The right side of an unmanned helicopter's body has a large opening for payload and electronics. This part closes it. Datum: rotor axis, which leans 1.5° aft on the ground, and the ground under the skids. Distances ahead are square to the axis, and heights run along it from where it meets the ground.

- The body's skin is curved both ways. The opening is a rounded shape about 915 mm long and 870 mm high, from 1,147 to 233 mm ahead of the axis and from 552 to 1,421 mm up.
- A foam strip 12 mm wide seals against the skin round the opening, squeezed from 1.5 mm to about 1 mm.
- Two hinge lugs sit on the outside near the rear edge, about 420 mm apart in height, each with an M5 screw and adhesive. Each turns on the ball of a rod end on the body, whose centre stands 30 mm off the skin.
- A cam lock with a 16 mm barrel sits 1,110 mm ahead and 831 mm up.
- Rotor wash of about 100 Pa, sun and rain.
- One person opens it.
- 20 a year.

The part is large, lightly loaded and curved both ways, which suits vacuum forming. ASA stands sunlight, and 20 a year needs only a simple tool. The side of the body falls away from its widest point, so the shell leaves the tool without undercuts.

It lies outside the skin, 1 mm off it, and overlaps the opening by 22 mm all round. That gives the 12 mm foam a full seat and lets rain run past the joint. It also means that the edge needs no close fit in the opening.

The wall is 2.5 mm, without ribs, and one person can lift it. The double curve does not stiffen a free edge, which still bends much like a flat sheet's. Two hinges and one lock alone leave most of its 3 m edge free, and less than 1 N lifts the top or bottom edge by the 0.5 mm that the foam is squeezed. Even soft foam, at 5 kPa on 36,000 mm², pushes with 180 N, and 100 Pa of suction on 0.64 m² pulls with 64 N. So 18 locks of the same kind stand round the edge, about 50 mm in from it. With the two hinges they hold it about every 150 mm, with some 12 N each, and one person opens them with a quarter turn each.

Midway between two locks, about 9 N lifts the edge by 1 mm: the strip outside the locks, 48 mm wide and 150 mm long, takes 14 N, the 37 mm overhang from the locks out to the foam takes 23 N, and the two bends add up (ASA at 2,000 N/mm²). That is too soft to hold the foam at 1 mm unless the locks pull harder, so their cams draw the hatch in by 0.8 mm more than drawn. Foam squeezed by 1.3 mm would push there with 23 N, less 18 N for each mm that the edge rises, and suction adds 3 N. The edge rises by 26 / (9 + 18) = 1.0 mm, which leaves the foam squeezed by 0.3 mm. If warm ASA creeps to half its stiffness, 0.1 mm is left.

The cams' designer is asked to bend each cam for its place, by up to 3 mm, so that it bears on the inside of the body's wall and draws the hatch in. The skin's curve changes round the edge, and at the rear, where it is nearly flat, a straight cam stays over 1 mm clear, more than the foam's 0.5 mm.

The outline, about 960 × 915 mm, is routed after forming, since the formed sheet's own edge is not accurate.

The 20 holes are drilled in a jig: 16.2 mm for each of the 18 locks and 5.5 mm for each lug's screw.

The part in CadQuery (millimetres):

```python
"""Hatch right. Origin: the rotor axis at the ground; x to the left, y aft, z up along the axis. The pod is the helicopter's body."""

import math
import cadquery as cq

CLEAR = {3: 3.4, 4: 4.5, 5: 5.5, 6: 6.6, 8: 9, 10: 11}

BALL_HALF = 4.5
ROD_END = 30
SPACER = 4
BOSS = BALL_HALF + SPACER  # from a ball's centre to the face that it is screwed on
POD_CENTRE = (-650, 940)  # y, z where the pod is widest
POD_HALF = 372
POD_OUTLINE = [(-1455, 738, 1.9), (-1365, 940, 1.85), (-1228, 1141, 1.85), (-1008, 1334, 1.9), (-691, 1501, 1.95), (-288, 1572, 2.05), (46, 1555, 2.25), (238, 1420, 2.5),
               (275, 1010, 2.65), (234, 625, 2.65), (36, 450, 2.7), (-340, 334, 2.95), (-860, 314, 3.0), (-1233, 395, 2.6), (-1409, 561, 2.1)]  # y, z, fullness
DRAFT = 3
HATCH = [(-290, 1443), (-502, 1414), (-712, 1338), (-891, 1215), (-1034, 1073), (-1129, 918), (-1169, 777), (-1150, 664), (-1075, 582), (-960, 542), (-800, 530),
         (-620, 539), (-440, 575), (-322, 650), (-280, 790), (-256, 996), (-230, 1211), (-211, 1329), (-226, 1402)]
HATCH_GAP = 1
HATCH_WALL = 2.5


def closed_curve(points):
    return cq.Edge.makeSpline([cq.Vector(*p) for p in points], periodic=True, parameters=list(range(len(points) + 1)))


POD_CURVE = closed_curve(POD_OUTLINE)


def pod_point(u, t):
    y, z, n = POD_CURVE.positionAt(u % 1 * len(POD_OUTLINE), mode="parameter").toTuple()
    s = (1 - max(t, 0) ** n) ** (0.8 / n) * (1 - t * POD_HALF * math.tan(math.radians(DRAFT)) / 700)
    return cq.Vector(POD_HALF * t, POD_CENTRE[0] + (y - POD_CENTRE[0]) * s, POD_CENTRE[1] + (z - POD_CENTRE[1]) * s)


def skin_section(t, lift):
    """The outline at one distance from the centre plane, lifted off the skin along its normal."""
    points = []
    for k in range(64):
        u, v = k / 64, t
        for _ in range(4):
            p = pod_point(u, v)
            normal = (pod_point(u, v + 1e-6) - p).cross(pod_point(u + 1e-4, v) - p).normalized()
            p = p + normal * (lift * math.copysign(1, normal.x))
            v += (t * (POD_HALF + lift) - p.x) / POD_HALF
        points.append(cq.Vector(t * (POD_HALF + lift), p.y, p.z))
    return cq.Wire.assembleEdges([cq.Edge.makeSpline(points, periodic=True, parameters=list(range(65)))])


def pod_body(lift=0):
    return cq.Solid.makeLoft([skin_section(math.sin(math.radians(90 - 2 - 91 * (1 - k / 19) ** 1.15)), lift) for k in range(20)])


def hatch_outline():
    curve = closed_curve(HATCH)
    return [curve.positionAt(k / 48).toTuple()[:2] for k in range(48)]


HATCH_LIFT = HATCH_GAP + HATCH_WALL
HINGES = [((-205, 1205), (-250, 1205)), ((-255, 785), (-319, 785))]  # y, z of the rod end on the pod, and of the lug on the hatch
LUG_REACH, LUG_DROP = 57, 25.6
LOCKS = [(-1110, 831), (-1061, 954), (-986, 1065), (-892, 1160), (-786, 1245), (-669, 1314), (-544, 1362), (-408, 1392), (-272, 1392), (-265, 1290), (-296, 1060), (-313, 915),
         (-406, 641), (-547, 597), (-694, 580), (-843, 579), (-990, 597), (-1106, 686)]  # y, z; with the hinges they hold the edge about every 150


def on_skin(y, z, lift, side=1):
    """The point of the pod's side at y, z, lifted along its normal, and that normal."""
    def miss(q):
        p = pod_point(*q)
        return math.hypot(p.y - y, p.z - z)

    u, t = min(((k / 40, j / 10) for k in range(40) for j in range(1, 10)), key=miss)
    for _ in range(12):
        p = pod_point(u, t)
        a, b = (pod_point(u + 1e-5, t) - p) * 1e5, (pod_point(u, t + 1e-6) - p) * 1e6
        normal = a.cross(b)
        u, t = u + ((y - p.y) * b.z - (z - p.z) * b.y) / normal.x, min(t + (a.y * (z - p.z) - a.z * (y - p.y)) / normal.x, 0.999)
    normal = normal.normalized() * math.copysign(1, normal.x)
    return [cq.Vector(side * v.x, v.y, v.z) for v in (p + normal * lift, normal)]


def hatch_blank():
    hatch = (
        cq.Workplane("YZ", origin=(200, 0, 0))
        .spline(hatch_outline(), periodic=True, makeWire=True)
        .extrude(200)
        .intersect(cq.Workplane(obj=pod_body(HATCH_LIFT)))
        .cut(cq.Workplane(obj=pod_body(HATCH_GAP)))
    )
    for spot in LOCKS:
        origin, normal = on_skin(*spot, HATCH_LIFT + 2)
        hatch = hatch.cut(cq.Workplane(cq.Plane(origin, normal=normal)).circle(16.2 / 2).extrude(-10))
    return hatch


def lug_plane(k, side):
    """The lug's place, which has the ball at its origin."""
    (foot, normal), (pad, up) = on_skin(*HINGES[k][0], 0.1, side), on_skin(*HINGES[k][1], HATCH_LIFT, side)
    ball = foot + normal * ROD_END
    aft = ball - pad
    return cq.Plane(ball, xDir=aft - up * aft.dot(up), normal=up)


side = -1

part = hatch_blank().mirror("YZ")
for k in range(2):
    screw = (
        cq.Workplane(lug_plane(k, side))
        .workplane(offset=-LUG_DROP - HATCH_WALL - 2)
        .moveTo(-LUG_REACH - 5, BOSS + 9)
        .circle(CLEAR[5] / 2)
        .extrude(8)
    )
    part = part.cut(screw)

result = part
```
